A small quadcopter carries its electronics on a tray under the frame. Design the tray's plate. Datum: the craft's centre, y forward, in mm.

- Six M2 spacers above, at (±11.2, ±46.3) and (±19.5, -4.5), hang it from the frame.
- A speed controller, 35.6 × 41, stands 3 above it, centred on (0, 23), with live parts on both faces at up to 25 V and 110 A. Its battery tab, also live, reaches back to y = -3, from x = -9 to 15. Its M2 screws form a 20 square; boards with a 16 square, or with a 25.5 square turned by 45°, should also fit.
- A video transmitter, 33.5 square, lies on it about (0, -23.4), with M2 screws on a 25.5 square; one with a 20 square should also fit. Its case needs air.
- Two camera supports 2 thick stand on it. Each has an M2 screw at (±12.5, 58.6) and a tab 3.8 long, along y, and 1.3 deep, its lower corners rounded to 0.4, at (±12.5, 53.7). Each may push 38 N along y.
- A USB plug, 10.6 × 8.5, comes up from below at (0, 48.5).
- A radio receiver, 18 × 10, is glued on top at (0, 60).
- 50 a year.

Live parts under a board only 3 mm above the plate rule out bare metal: a loose screw or a solder spike could short the battery. Phenolic laminate insulates and is stiff enough for a few light boards. It is routed from 1.5 mm sheet, and the outline covers the whole speed controller.

The camera supports need care, because laminate can crack if a screw draws it across a slot. Each screw therefore has a plain 2.2 mm hole with solid sheet round it. The tab has its own slot, 4 mm long, behind the screw. If the tab alone took the 38 N, it would press on about 1.8 × 0.9 mm, or 23 MPa.

Four diagonal slots accept both the 20 and the 16 mm square. A 10 × 18 mm window under the transmitter lets air reach its case, and a 13 × 10 mm window passes the USB plug with 1.2 mm to spare at each end and 0.75 mm in front and behind.

The model, in CadQuery:

```python
"""Bottom plate."""

from math import hypot
import cadquery as cq

PLATE = 2
BOTTOM_PLATE = 1.5
STANDOFFS = [(side * x, y) for x, y in ((11.2, 46.3), (19.5, -4.5), (11.2, -46.3)) for side in (1, -1)]  # front, middle and rear pairs
SLOT_LENGTH, SLOT_WIDTH = 7, 2.2  # takes a sheet 8% over size
TAB_SPAN = 6.8
RELIEF = 0.6  # radius of the slots' corner reliefs
M2_CLEAR = 2.2
STACK_Y, VIDEO_Y = 23, -23.4
STACK_PITCH, SMALL_PITCH, VIDEO_PITCH = 20, 16, 25.5  # the 16, 20 and 25.5 mm M2 squares
BOTTOM_OUTLINE = [(10, 65, 2), (15.6, 63.8, 1.5), (15.6, 46, 2), (18, 43.5, 2), (18, 26.5, 2), (20.4, 25, 2), (20.4, 21, 2), (18, 19.5, 2), (18, 1, 3),
                  (22.3, -2, 2.5), (22.3, -7, 2.5), (16.6, -14, 6), (16.6, -38.5, 2), (12.8, -41.5, 2), (14.7, -47, 2.5), (11, -50, 2.5),
                  (0, -43, 6)]  # it covers all of the speed controller
USB_Y, USB_WINDOW = 48.5, (13, 10)  # passes a straight micro-USB plug, 10.6 x 8.5 at most, from below
VIDEO_WINDOW = (10, 18)  # lets the air at the transmitter's case
CAMERA_BAY, CHEEK_JOINT = 23, 58.6
CHEEK_X = (CAMERA_BAY + PLATE) / 2
LEG_TAB, LEG_TAB_Y = 3.8, 53.7  # a camera support's leg stands flat on the bottom plate and backs it under the screw's head; one tab behind the screw locates it


def outline(corners, thickness):
    """A flat plate with its outline through corners (x, y, radius)."""
    body = cq.Workplane("XY").polyline([corner[:2] for corner in corners]).close().extrude(thickness)
    for x, y, radius in corners:
        body = body.edges(cq.selectors.NearestToPointSelector((x, y, thickness / 2))).fillet(radius)
    return body


def both_sides(half):
    """The right half of an outline and its mirror image."""
    return half + [(-x, y, radius) for x, y, radius in reversed(half) if x]


plate = outline(both_sides(BOTTOM_OUTLINE), BOTTOM_PLATE)
for y, window in ((USB_Y, USB_WINDOW), (VIDEO_Y, VIDEO_WINDOW)):
    plate = plate.cut(cq.Workplane("XY", origin=(0, y, 0)).rect(*window).extrude(BOTTOM_PLATE).edges("|Z").fillet(2))

# the leg tabs' slots, along y, with their corners relieved
relief_pitch = LEG_TAB + SLOT_LENGTH - TAB_SPAN - 2 * RELIEF
plate = (
    plate.faces(">Z").workplane(origin=(0, 0, 0)).tag("top")
    .pushPoints([(side * CHEEK_X, LEG_TAB_Y) for side in (1, -1)])
    .rect(SLOT_WIDTH, relief_pitch)
    .cutThruAll()
    .workplaneFromTagged("top")
    .pushPoints([(side * CHEEK_X, LEG_TAB_Y + end * relief_pitch / 2) for side in (1, -1) for end in (1, -1)])
    .slot2D(SLOT_WIDTH - 0.4 + 2 * RELIEF, 2 * RELIEF)
    .cutThruAll()
)

# the stack's slots and the screw holes
plate = (
    plate.workplaneFromTagged("top")
    .center(0, STACK_Y)
    .polarArray(hypot(STACK_PITCH + SMALL_PITCH, STACK_PITCH + SMALL_PITCH) / 4, 45, 360, 4)
    .slot2D(hypot(STACK_PITCH - SMALL_PITCH, STACK_PITCH - SMALL_PITCH) / 2 + M2_CLEAR, M2_CLEAR)
    .cutThruAll()
    .workplaneFromTagged("top")
    .pushPoints([*STANDOFFS, (CHEEK_X, CHEEK_JOINT), (-CHEEK_X, CHEEK_JOINT)])
    .hole(M2_CLEAR)
    .workplaneFromTagged("top")
    .center(0, STACK_Y)
    .polarArray(hypot(VIDEO_PITCH, VIDEO_PITCH) / 2, 0, 360, 4)
    .hole(M2_CLEAR)
)
for pitch in (VIDEO_PITCH, STACK_PITCH):
    plate = plate.workplaneFromTagged("top").center(0, VIDEO_Y).rarray(pitch, pitch, 2, 2).hole(M2_CLEAR)

result = plate
```
